- It opens and shuts a small oil valve on a transformer tank, by hand, in three turns.
- The valve's body is brass. Lengths run outward from the face by which it seals on the tank:
  - a 10 mm bore, which opens at 3 mm into a 90° conical seat
  - a 16.5 mm chamber up to 11 mm
  - a thread M18 x 1.5 from 11 to 22 mm
  - an outlet for the oil in its side, drilled 10.5 mm, with its middle at 13 mm
  - a smooth 20 mm bore from 22 to 32 mm
  - a circlip at 33.5 mm, which must stop the spindle after 4.5 mm of travel
- O-ring 17 x 2: it must stay in the smooth bore throughout.
- Tool: an 8 mm hexagon key, from outside, at about 10 N m.
- Oil at up to 0.32 bar inside, design for 0.35; rain on the outer end.
- 500 a year.

One turned piece has to shut the oil off, move along its thread and seal itself toward the weather. Stainless 304 does not rust at its open end, and is harder than the brass seat. Cone, thread and ring groove are cut in one chucking, so they run true.

- **Tip:** a 90° cone from 8 to 12 mm matches the seat. 10 N m gives about 10 / (0.2 x 0.018) = 2.8 kN, or 80 MPa on 35 mm² of projected contact.
- **Nose, 12 mm:** it leaves 101 mm² round it in the chamber, more than the bore's 79 mm².
- **Head, 19.9 mm:** it starts at 23 mm, 1 mm clear of the body's step, so the cone always lands first. It ends at 29 mm, which meets the circlip after 4.5 mm.
- **Ring groove at 26 mm:** the ring travels from 26 to 30.5 mm, inside the smooth bore, squeezed by a quarter.
- **Socket, 8 mm deep:** a drilled pilot runs 2 mm deeper, as room for the broach's chips.

CAD program (CadQuery, mm):

```python
"""Drain spindle."""

from math import ceil, sqrt
import cadquery as cq

FINE = 1.5  # pitch of the M18 thread
EDGE = 0.5  # chamfer on the head's outer edge
DRAIN_BORE = 10
DRAIN_SEAT = 3
DRAIN_THREAD_D = 18
SPINDLE_D, SPINDLE_END = 20, 29
SPINDLE_PLAY, SPINDLE_THREAD_AT, SPINDLE_HEAD_AT, SPINDLE_KEY, SPINDLE_PILOT = 0.1, 13, 23, 8, (8.1, 10)
SPINDLE_RING, SPINDLE_RING_AT, O_RING_PLAY = (17, 2), 26, 0.8


def undercut_width(pitch):
    return ceil(1.6 * pitch)


def undercut(diameter, pitch, shoulder):
    """The groove in which a male thread ends; the thread lies below the shoulder."""
    floor, mouth = diameter / 2 - 0.75 * pitch, diameter / 2 + 1
    width = undercut_width(pitch)
    return (
        cq.Workplane("XZ")
        .moveTo(floor, shoulder - width)
        .rect(mouth - floor, width, centered=False)
        .revolve(360, (0, 0, 0), (0, 1, 0))
    )


def ring_groove(bore, cord, height):
    """A shaft's groove for an O-ring of that size."""
    width = cord + O_RING_PLAY
    return (
        cq.Workplane("XZ")
        .moveTo(bore / 2, height - width / 2)
        .rect(cord, width, centered=False)
        .revolve(360, (0, 0, 0), (0, 1, 0))
    )


tip, nose, major, head = DRAIN_BORE / 2 - 1, DRAIN_BORE / 2 + 1, DRAIN_THREAD_D / 2, (SPINDLE_D - SPINDLE_PLAY) / 2
spindle = (
    cq.Workplane("XZ")
    .polyline([
        (0, DRAIN_SEAT - 1),
        (tip, DRAIN_SEAT - 1),
        (nose, DRAIN_SEAT + 1),
        (nose, SPINDLE_THREAD_AT),
        (major - 1, SPINDLE_THREAD_AT),
        (major, SPINDLE_THREAD_AT + 1),
        (major, SPINDLE_HEAD_AT),
        (head, SPINDLE_HEAD_AT),
        (head, SPINDLE_END - EDGE),
        (head - EDGE, SPINDLE_END),
        (0, SPINDLE_END),
    ])
    .close()
    .revolve(360, (0, 0, 0), (0, 1, 0))
    .cut(undercut(DRAIN_THREAD_D, FINE, SPINDLE_HEAD_AT))
    .cut(ring_groove(*SPINDLE_RING, SPINDLE_RING_AT))
)

top = cq.Workplane("XY", origin=(0, 0, SPINDLE_END))
flat, corner = SPINDLE_KEY / 2, SPINDLE_KEY / sqrt(3)
key = (
    top.polyline([
        (corner, 0),
        (corner / 2, flat),
        (-corner / 2, flat),
        (-corner, 0),
        (-corner / 2, -flat),
        (corner / 2, -flat),
    ])
    .close()
    .extrude(-SPINDLE_KEY)
)
pilot = top.circle(SPINDLE_PILOT[0] / 2).extrude(-SPINDLE_PILOT[1])

result = spindle.cut(key).cut(pilot)
```
